A table carriage runs along a bed, and its drive screw must be kept free of wood chips. The cover stays still while the carriage passes beneath it and rises on both sides.

- Heights are from the floor, widths from the bed's middle.
- The cover rests only on two end plates, 2,982 mm apart between their M6 threads, at 428 mm height. Two threads in each, at ±90 mm.
- The carriage's top passes at 381 mm. Its upright walls begin at ±340 mm. Screw heads on it, 16 mm wide, reach 391 mm at ±35, ±154 and ±236 mm, and a 4 mm plastic grease line, which runs from the middle to one wall, reaches 387 mm as far out as ±305 mm and then climbs to 397 mm at the wall.
- A cutting tool may pass over at 440 mm, and the table's cross beams do so on every stroke.
- Two steel tubes, 60 wide, 30 high and 3 mm thick, run along its underside at ±195 mm and become one with it.
- Someone may step on it: 1,000 N in the middle.
- 120 a year.

The cover must shed chips, stay below 440 mm and keep clear of the carriage, its screw heads and its grease line. It is one 3 mm DC01 sheet, 2,995 mm long, laser cut and bent twice. The flat top is 504 mm wide with its upper face at 431 mm, 9 mm below the tool and the cross beams. The sides slope down to eaves at ±299 mm, 41 mm short of the carriage's walls, so chips slide off outside the screw.

The eaves end level with the tubes at 398 mm, which leaves 17 mm over the carriage, but only 11 mm over its grease line. Under a step the tubes alone would sag 1,000 × 2,982³ / (48 × 210,000 × 145,600) = 18 mm and touch. The sheet has to work as their upper flange, which is why it is 3 mm thick. Together they should bend about 10 mm, an estimate still to be tested. At the grease line, which lies 423 mm in from the table's end, that is still about 9 mm, which leaves about 2 mm. Eaves that reached out to ±305 mm would end at 394 mm, 7 mm above the line, and a step beside the table would press one onto it, 2 mm too far. A step brings the tubes down to about 388 mm, lower than the tops of the screw heads, but they sink between the rows at ±154 and ±236 mm, with 3 mm to spare on each side.

Four 6.6 mm holes take the M6 screws.

The model, in build123d:

```python
"""Bed cover."""

from math import acos, sin, tan
from build123d import *

UP = (0, 0, 1)
SIDES = (-1, 1)
CUT = Mode.SUBTRACT
CLEAR = {3: 3.4, 4: 4.5, 5: 5.5, 6: 6.6, 8: 9, 10: 11, 12: 13.5, 16: 17.5, 20: 22}
BED_FRONT = -2360
BED_REAR = 640
NOSE_T = 12
NOSE = ((248, 235, 10), (335, 375, 45), (252, 428, 20))
COVER_T, COVER_EAVE, COVER_SCREW_X, COVER_SCREWS = 3, 299, 90, (BED_FRONT + NOSE_T / 2, BED_REAR - 12)  # the eaves end level with the tubes, to clear the grease line under a step
COVER_RIB_Y = (BED_FRONT + NOSE_T + 3, BED_REAR - 5)


def facing(at, way):
    return Plane(origin=at, z_dir=way)


def both_sides(half):
    return [*half, *[(-p[0], *p[1:]) for p in reversed(half)]]


def on_y(y):
    """Sketch plane with x and z, whose normal points to the front."""
    return Plane.XZ.offset(-y)


def outline(corners):
    """A face through corners (u, v) or (u, v, radius)."""
    spots, ends, edges = [Vector(*c[:2]) for c in corners], [], []
    for k, (c, p) in enumerate(zip(corners, spots)):
        a, b = (spots[k - 1] - p).normalized(), (spots[(k + 1) % len(spots)] - p).normalized()
        r, half = c[2] if len(c) > 2 else 0, acos(max(-1, min(1, a.dot(b)))) / 2
        ends.append((p + a * (r / tan(half)), p + (a + b).normalized() * (r / sin(half) - r), p + b * (r / tan(half))) if r else (p, None, p))
    for (start, middle, end), after in zip(ends, ends[1:] + ends[:1]):
        if middle is not None:
            edges.append(Edge.make_three_point_arc(start, middle, end))
        if (after[0] - end).length > 1e-6:
            edges.append(Edge.make_line(end, after[0]))
    return Face(Wire(edges))


def plate(plane, corners, thickness, mode=Mode.ADD):
    extrude(plane * outline(corners), amount=thickness, dir=plane.z_dir, mode=mode)


def rods(points, way, d, length, mode=Mode.ADD):
    add([Solid.make_cylinder(d / 2, length, facing(p, way)) for p in points], mode=mode)


def folded(plane, path, t, r, length):
    """A bent sheet: path is one face, and the metal lies to the left of it."""
    spots = [Vector(*p) for p in path]
    ways = [(b - a).normalized() for a, b in zip(spots, spots[1:])]
    near, far = [], []
    for p, a, b in zip(spots, ways[:1] + ways, ways + ways[-1:]):
        q, turn = p + Vector(-a.Y - b.Y, a.X + b.X) * (t / (1 + a.dot(b))), a.cross(b).Z
        radii = (0, 0) if abs(turn) < 1e-9 else (r + t, r) if turn > 0 else (r, r + t)
        near.append((p.X, p.Y, radii[0]))
        far.append((q.X, q.Y, radii[1]))
    plate(plane, near + far[::-1], length)


(x0, z0, _), (x1, z1, r) = NOSE[1:]
eave = (-COVER_EAVE, z1 + (z0 - z1) * (COVER_EAVE - x1) / (x0 - x1))
with BuildPart() as p:
    folded(on_y(COVER_RIB_Y[1]), both_sides([eave, (-x1, z1)]), COVER_T, 4, COVER_RIB_Y[1] - BED_FRONT)
    rods([(s * COVER_SCREW_X, y, z1) for s in SIDES for y in COVER_SCREWS], UP, CLEAR[6], COVER_T, CUT)

result = p.part
```
